Each rotor of a spraying drone sits on a pod that is clamped to a 30 mm carbon tube, and this part is the clamp's upper half. With x = 0 at the rotor's axis, the tube's axis as height zero and the body toward -x, the pod's saddle has its top face at -0.5 mm and M3 threads at x = -72 and -63, y = ±20; the tube ends at x = -40.5, and a block of the pod begins at x = -40. The rotor lifts up to 110 N. For transport a spring clip 10 mm wide, with a 36.2 mm round jaw, snaps round the clamp at x = -50. The clamp sees spray and weather, and 3,600 caps are made a year.

The rotor's lift tips the pod about the tube's end and pulls on the cap with about 110 × 40.5 / 27 = 165 N, which four M3 screws hold easily. What the cap must do is grip the thin tube evenly, so it lies round it over 39.5 mm of length.

At 3,600 a year I die-cast it in A380, drill the four 3.4 mm holes in a jig and paint it. The shell is 3 mm thick and 36 mm across outside, which is also what the transport clip needs. The ears are 5 mm thick, and their faces stand 0.5 mm above the tube's axis, so a 1 mm gap stays open and the screws load the tube. On the bare casting the screws' 5.5 mm cap heads have too little room: on top of the ear they reach in to y = 17.25 mm and the shell stands at 17.14 mm, and paint and the casting's corner radius use up that 0.11 mm. So the drilling also spot-faces each hole 6.5 mm across, level with the ear's top; this leaves 2.6 mm of shell beside the head.

Ears and the flat pad on top reach no further than x = -57, 2 mm clear of the clip. The pad has two shallow round pockets.

CAD program (CadQuery, mm):

```python
"""Clamp cap."""

import cadquery as cq

CLEAR = {3: 3.4, 4: 4.5, 5: 5.5, 6: 6.6}  # clearance holes
TUBE_D = 30
TUBE_STOP = -40  # the pod's face, from the motor's axis
CLAMP_END, CLAMP_D, CLAMP_GAP = -80, 36, 1
CLAMP_SCREWS = [(x, y) for x in (-72, -63) for y in (-20, 20)]
CLAMP_PAD, CLAMP_POCKETS = (-78, -57, 6, 19.5), (-72.5, -62.5)  # from, to, half width and top

EAR_T = 5
SPOT_FACE_D = 6.5  # it seats a 5.5 mm screw head clear of the shell and the casting's corner radius


def clamp_half(end):
    """The cap half of the tube clamp with its ears."""
    face = CLAMP_GAP / 2
    length = end - CLAMP_END
    along = cq.Workplane("YZ", origin=(CLAMP_END - 1, 0, 0))
    barrel = along.circle(CLAMP_D / 2).extrude(length + 2)
    half = (
        cq.Workplane("XY", origin=((CLAMP_END + end) / 2, 0, face))
        .rect(length, 50)
        .extrude(25 - face, taper=1.5)
        .intersect(barrel)
    )

    xs = sorted({x for x, y in CLAMP_SCREWS})
    pitch = xs[1] - xs[0]
    for y in sorted({y for x, y in CLAMP_SCREWS}):
        ears = cq.Workplane("XY", origin=(sum(xs) / 2, 0, face))
        half = half.union(ears.center(0, y).slot2D(pitch + 9, 9).extrude(EAR_T, taper=2))
        half = half.union(
            ears.center(0, 0.875 * y).rect(pitch + 8.8, 0.25 * abs(y)).extrude(EAR_T, taper=2)
        )
    return half.cut(along.circle(TUBE_D / 2).extrude(length + 2))


def cap_casting():
    start, end, wide, top = CLAMP_PAD
    base = TUBE_D / 2 + 1
    pad = (
        cq.Workplane("XY", origin=((start + end) / 2, 0, base))
        .rect(end - start, 2 * wide)
        .extrude(top - base, taper=3)
    )
    cap = clamp_half(TUBE_STOP - 0.5).union(pad)
    floor = CLAMP_D / 2 - 0.2
    for x in CLAMP_POCKETS:
        pocket = cq.Solid.makeCone(6.1 / 2, 6.4 / 2, top - floor, pnt=cq.Vector(x, 0, floor))
        cap = cap.cut(cq.Workplane(obj=pocket))
    return cap


def holes(d, places, z0, z1):
    """A pattern of holes, each from height z0 to z1 of its place."""
    return cq.Workplane("XY", origin=(0, 0, z0)).pushPoints(places).circle(d / 2).extrude(z1 - z0)


result = (
    cap_casting()
    .cut(holes(CLEAR[3], CLAMP_SCREWS, 0, 12))
    .cut(holes(SPOT_FACE_D, CLAMP_SCREWS, CLAMP_GAP / 2 + EAR_T, 12))
)
```
